A 29.8 mm stub shaft, entering 43.5, drives the folded cradle of a three-pole switch through this piece; the idle end uses the same one. Measure from the shaft's axis and the block's outer face. The cradle's inner faces are 50 above and below the axis and 30 to each side. Each upper and lower face has four M10 screws on a 25 mm square, centred 22.5 in, entering 21. An 8 mm pin crosses shaft and block horizontally at 22.5 in. The next part inside the cradle is 47 in. On the drive end's outer face sits a lock disc, held by 8 mm pins 24 above and below the axis, 14 deep. At 42 below, a plunger slides, with a 10 mm head 30 long on a 6 mm stem; pushed back, it stands 2.5 proud with 12.5 of spring behind the head. Loads are 160 Nm of torque and 340 Nm of bending. Make 2,000 a year.

The bending is what sizes this piece: 340 Nm has to pass from a short length of shaft into thin sheet. A solid block does it. I saw it from 50 x 45 mm aluminium bar, 100 mm long, so that it fills the cradle's height. The 30 mm bore runs the full 45 mm, and the shaft presses on it with about 36 MPa at the ends.

The bending puts about 2.4 kN on each M10 screw. The threads are 24 mm deep, since aluminium needs the length. The cross pin bears on 10 mm of wall each side, at 50 MPa.

The lock disc's pins get 8 mm holes 16 deep. The plunger runs in a 10.2 mm bore, 40 deep, with a 6.4 mm hole beyond for its stem; the 5 mm floor between them carries the spring. Both ends use the same block, so there is one drilling jig.

CAD program (CadQuery, mm):

```python
"""Drive block, centred on the origin: the shaft's axis is y, z is up, and the drive end's outer face is at y = 22.5."""

from math import radians, tan
import cadquery as cq

BORE = 30
PIN_D = 8
COARSE = {8: 1.25, 10: 1.5, 12: 1.75, 16: 2}
CRADLE_Z = 54
CRADLE_T = 4
BLOCK_W, BLOCK_H, BLOCK_L, BLOCK_PITCH, BLOCK_THREAD = 50, 2 * (CRADLE_Z - CRADLE_T), 45, 25, (10, 24)
DISC_PIN_Z = 24
DISC_PIN_HOLE = 16
PLUNGER_Z = -42
PLUNGER_D = 10
PLUNGER_BORE = 40
STEM_D = 6
PLUNGER_PLAY = 0.2


def blind_thread(thread, depth):
    """The room of a tapped hole, drilled three pitches deeper."""
    r, drilled = round(thread - COARSE[thread], 1) / 2, depth + 3 * COARSE[thread]
    return (
        cq.Workplane("XZ")
        .polyline([
            (0, 0),
            (0, -drilled - r * tan(radians(31))),
            (r, -drilled),
            (r, -depth),
            (thread / 2, -depth),
            (thread / 2, 0),
        ])
        .close()
        .revolve(360, (0, 0, 0), (0, 1, 0))
    )


block = (
    cq.Workplane("XY")
    .box(BLOCK_W, BLOCK_L, BLOCK_H)
    .faces(">Y").workplane(origin=(0, 0, 0)).hole(BORE)
    .faces(">X").workplane(origin=(0, 0, 0)).hole(PIN_D)
)

room = blind_thread(*BLOCK_THREAD).val()
for end in (">Z", "<Z"):
    block = block.cut(
        block.faces(end).workplane(origin=(0, 0, 0))
        .rarray(BLOCK_PITCH, BLOCK_PITCH, 2, 2)
        .eachpoint(lambda loc: room.moved(loc))
    )

# for the interlock; one block serves both ends
block = (
    block.faces(">Y").workplane(origin=(0, 0, 0))
    .pushPoints([(0, -DISC_PIN_Z), (0, DISC_PIN_Z)])
    .hole(PIN_D, DISC_PIN_HOLE)
    .faces(">Y").workplane(origin=(0, 0, 0))
    .pushPoints([(0, PLUNGER_Z)])
    .cboreHole(STEM_D + 2 * PLUNGER_PLAY, PLUNGER_D + PLUNGER_PLAY, PLUNGER_BORE)
)

result = block
```
